A gear drum turns under the fixed deck of a stirring head, right above food. A rubber V-ring must seal the gap between them. Design the ring that carries the seal on the drum; 150 a year. The datum is the drum's upper edge.

- The drum is rolled from 2 mm sheet, 336 mm inside, and not perfectly round. The ring is welded to it.
- The deck's flat underside is 8 mm above the edge.
- The V-ring suits shafts of 310 to 335 mm, is 8 mm high when fitted and 333 mm across. It turns with the drum and its lip rubs on the deck.
- A fixed sensor reaches down through the ring, out to a radius of 137 mm.
- Speed up to 33 rpm; grease inside, steam and wash water outside.

Rolled sheet is neither round nor smooth enough for a seal, so the seat is turned on a solid ring of 304, cut from plate by laser first to save metal.

The ring has two steps. The lower, 335.8 mm across and 6 mm deep, drops into the drum with 0.2 mm to spare. It pulls the thin edge round and centres the ring for welding.

The upper step is the seal's neck: 320 mm across, within the V-ring's range, and 6 mm high. That supports the rubber's body and still leaves 2 mm to the deck, so metal never rubs. The shoulder between the steps backs the seal from below. A 0.5 mm chamfer lets it slip on without a cut.

The bore is 310 mm. It leaves a neck 5 mm thick and passes the sensor with 18 mm to spare.

The model, in CadQuery:

```python
"""Drum rim. z = 0 is the drum's upper edge; the V-ring is stretched over its neck."""

import cadquery as cq

DRUM_R = 170
DRUM_T = 2
V_RING, RIM_BORE, RIM_T = (320, 333, 8), 310, 6  # a V-ring on the drum's rim seals against the deck: seat, outside, fitted height
CARRIER_R = DRUM_R - DRUM_T - 0.1


result = (
    cq.Workplane("XY")
    .workplane(offset=-RIM_T)
    .circle(CARRIER_R)
    .extrude(RIM_T)
    .faces(">Z")
    .workplane()
    .circle(V_RING[0] / 2)
    .extrude(RIM_T)
    .faces(">Z")
    .edges()
    .chamfer(0.5)
    .faces(">Z")
    .workplane()
    .hole(RIM_BORE)
)
```
